- The front above an incubator's door, behind its control panel.
- Datum: the cabinet's top, its centreline (positive to the right) and the door's front face. The cabinet is 585 mm wide.
- The frame that carries it is 40 mm behind the datum. Its holes for 3.5 mm tapping screws are at -240, 120 and 240, 147 mm down, and at -250 and 250, 10 mm down. No fixing may show in front.
- Below it, a hinge pin's head reaches up to 157.5 mm under the top, or 157 when the door is lifted through its 0.5 mm of end play.
- The control panel is 470 mm wide and covers the front down to 108 mm, or 131 at the encoder. Its six screw posts are at -226 and 226, 24 and 96 mm down, and at -110 and 110, 96 mm down.
- Inside that panel is a circuit board from -220 to 28 mm, 2 to 64 mm down, with its sockets pointing back. An encoder with wires sits at 0, 100 mm down.
- A mains switch is mounted behind this part at -189, 99.5 mm down. Its 3.3 mm square plunger points forward. Two M3 screws hold it, 10 mm to the left and right of the plunger.
- Users press with about 6 N.
- Wiped with water or ethanol. 3,000 a year.

Stainless 304, 1 mm thick, is cut and folded into a shallow box, open at the back. It suits the wiping, and 3,000 a year don't justify a press die.

The box is 40 mm deep, to bridge from the door's face to the frame. Its top and bottom end in lips 17 mm wide that lie on the frame. Five screws come through the frame from behind into these lips, so none shows in front. The sheet is thinner than the screws' 1.3 mm pitch, so the holes have collars.

It is 156 mm high. That leaves 1.5 mm over the hinge pin's head and keeps the gap above the door small. The door's end play takes 0.5 mm of this, so 1 mm is left when the door is lifted. A box 157 mm high would leave 0.5 mm at rest, and the lifted head would touch it.

Front openings are all under the control panel. One of 220 x 56 mm lets the board's sockets and plugs stand through. A 20 mm hole passes the encoder's wires, and an 8 mm one the switch's plunger. Two 3.4 mm holes beside that take the switch's screws. Six 4 mm holes let the control panel be screwed on from behind.

The model, in CadQuery:

```python
"""Header. z runs up from the bench, so the cabinet's top is at z = 704; y runs back from the door's front face."""

import cadquery as cq

WIDTH = 585
HEIGHT = 704
SKIN = 1
FRONT = 40
HEADER = 548  # the underside, 1 over the hinge pin's head when the door is lifted
CLEAR, PILOT, COLLAR = 4, 2.7, 1  # holes for tapping screws 3.5, and the collar of a plunged one
KNOB_Z = 604
BUTTON_AT = (-189, 0.5)
BEZEL_POSTS = [(x, v) for x in (-226, 226) for v in (4, 76)] + [(-110, 4), (110, 4)]
BOTH = (-1, 1)
LIP = 17
BEND = 2 * SKIN  # outside radius of a fold
GAP = 1.2 * SKIN  # from the outside to the end of a wall at the corners

TRAY_SCREWS = [(x, 557) for x in (-240, 120, 240)]
HEADER_SCREWS = [(s * 250, 694) for s in BOTH]
SWITCH_SCREWS = [(BUTTON_AT[0] + s * 10, BUTTON_AT[1]) for s in BOTH]


def slab(x, y, z):
    """A box between two values of each of x, y and z."""
    return cq.Workplane("XY", origin=(x[0], y[0], z[0])).box(
        x[1] - x[0], y[1] - y[0], z[1] - z[0], centered=False
    )


half = WIDTH / 2

# front sheet with the left and right walls
across = (HEADER + BEND, HEIGHT - BEND)
sides = (
    slab((-half, half), (0, FRONT), across)
    .edges("|Z and <Y").fillet(BEND)
    .cut(
        slab((-half + SKIN, half - SKIN), (SKIN, FRONT), across)
        .edges("|Z and <Y").fillet(BEND - SKIN)
    )
)

# front sheet with the upper and lower walls and their lips
along = (-half + BEND, half - BEND)
lipped = (
    slab(along, (0, FRONT), (HEADER, HEIGHT))
    .edges("|X").fillet(BEND)
    .cut(
        slab(along, (SKIN, FRONT - SKIN), (HEADER + SKIN, HEIGHT - SKIN))
        .edges("|X").fillet(BEND - SKIN)
    )
    .cut(slab(along, (FRONT - 2 * SKIN, FRONT), (HEADER + LIP, HEIGHT - LIP)))
)

header = sides.union(lipped)

# the walls run on to close the corners
for x in (-half, half - SKIN):
    header = header.union(slab((x, x + SKIN), (BEND, FRONT), (HEADER + GAP, HEIGHT - GAP)))
for z in (HEADER, HEIGHT - SKIN):
    header = header.union(slab((-half + GAP, half - GAP), (BEND, FRONT - BEND), (z, z + SKIN)))

# openings behind the bezel
panel = cq.Workplane("XZ", origin=(0, 0, KNOB_Z))
window = panel.center(-95, 62).rect(220, 56).extrude(-SKIN).edges("|Y").fillet(5)
header = (
    header.cut(window)
    .cut(panel.circle(10).extrude(-SKIN))
    .cut(panel.pushPoints([BUTTON_AT]).circle(4).extrude(-SKIN))
    .cut(panel.pushPoints(BEZEL_POSTS).circle(CLEAR / 2).extrude(-SKIN))
    .cut(panel.pushPoints(SWITCH_SCREWS).circle(3.4 / 2).extrude(-SKIN))
)

# plunged tapping holes in the lips, each with a collar on the far side
screws = TRAY_SCREWS + HEADER_SCREWS
collars = (
    cq.Workplane("XZ", origin=(0, FRONT - SKIN, 0))
    .pushPoints(screws)
    .circle((PILOT + SKIN) / 2)
    .extrude(COLLAR)
)
pilots = (
    cq.Workplane("XZ", origin=(0, FRONT, 0))
    .pushPoints(screws)
    .circle(PILOT / 2)
    .extrude(SKIN + COLLAR)
)
header = header.union(collars).cut(pilots)

result = header
```
